The rear bearing of a servo motor has to keep its fit in an aluminium end shield that warms from 20 to 110 °C. This part sits between the two. Measure from the floor of the shield's bore.

- Shield: bore 52 mm, 18 deep, in a boss 60 mm outside; its floor is open inside 37 mm.
- Bearing: 47 mm outside, 14 wide, steel, from 3 to 17 mm. Its outer ring must slide along the shaft's direction as the motor warms, with only a few hundredths of play.
- A wave washer, 37 x 46 mm and 2 mm high as fitted, pushes the bearing away from the floor with 100 N. It needs a hard, flat seat from 1 mm up.
- Load across the shaft: about 300 N.

The part must never turn or creep in the shield. 12,000 are needed a year.

Aluminium grows away from a steel bearing, so the sliding fit has to be steel on steel. I turn the sleeve from C45 tube and grind it.

Outside it is 52.09 mm, 0.09 tight in the shield. Warming by 90 K takes 11e-6 x 52 x 90 = 0.05 of that, so it stays pressed in. The bore is 47.05. Pressing in closes it by about 0.03, which leaves the bearing roughly 0.02 mm to slide.

A floor 1 mm thick, open to 37 mm, carries the whole width of the wave washer, whose 100 N also holds the sleeve down. Above the floor an undercut, 2 mm long and 0.2 deep, lets the grinding wheel run out. The length of 18 mm fills the bore and covers the bearing. Lead-ins of 0.5 mm start the sleeve in the shield and the bearing in the sleeve.

CAD program (FreeCAD, mm):

```python
"""Bearing sleeve. The floating bearing slides in it. The wave washer stands on its floor and holds it down"""

import FreeCAD as App
import Part
from FreeCAD import Vector

LEAD_IN = 0.5
REAR_BEARING = (20, 47, 14)
SLEEVE_FLOOR = 1
REAR_BOSS_Z = 11
REAR_RELIEF_D = 37
SLEEVE_D, SLEEVE_Z = 52, -7
SLEEVE_TIGHT, SLEEVE_PLAY = 0.09, 0.05  # pressing it in takes 0.03 of the bearing's play
UNDERCUT_W, UNDERCUT_DEEP = 2, 0.2  # where the grinding wheel runs out


def turned(points):
    """A half section through (radius, z) corners, to be revolved about z."""
    corners = [Vector(r, 0, z) for r, z in points]
    return Part.Face(Part.makePolygon(corners + corners[:1]))


REAR_SLEEVE = (SLEEVE_D + SLEEVE_TIGHT, REAR_BEARING[1] + SLEEVE_PLAY, REAR_RELIEF_D, REAR_BOSS_Z - SLEEVE_Z)


def steel_seat(outside, bore, floor_hole, length):
    """A sleeve that grows with its bearing when warm, and stays tight in the aluminium. z = 0 is the end that goes in first."""
    inner, outer, hole, relief = bore / 2, outside / 2, floor_hole / 2, SLEEVE_FLOOR + UNDERCUT_W
    section = turned([(hole, 0), (outer - LEAD_IN, 0), (outer, LEAD_IN), (outer, length), (inner + LEAD_IN, length),
                      (inner, length - LEAD_IN), (inner, relief), (inner + UNDERCUT_DEEP, relief),
                      (inner + UNDERCUT_DEEP, SLEEVE_FLOOR), (hole, SLEEVE_FLOOR)])
    return section.revolve(Vector(0, 0, 0), Vector(0, 0, 1), 360)


result = steel_seat(*REAR_SLEEVE)
Part.show(result)
```
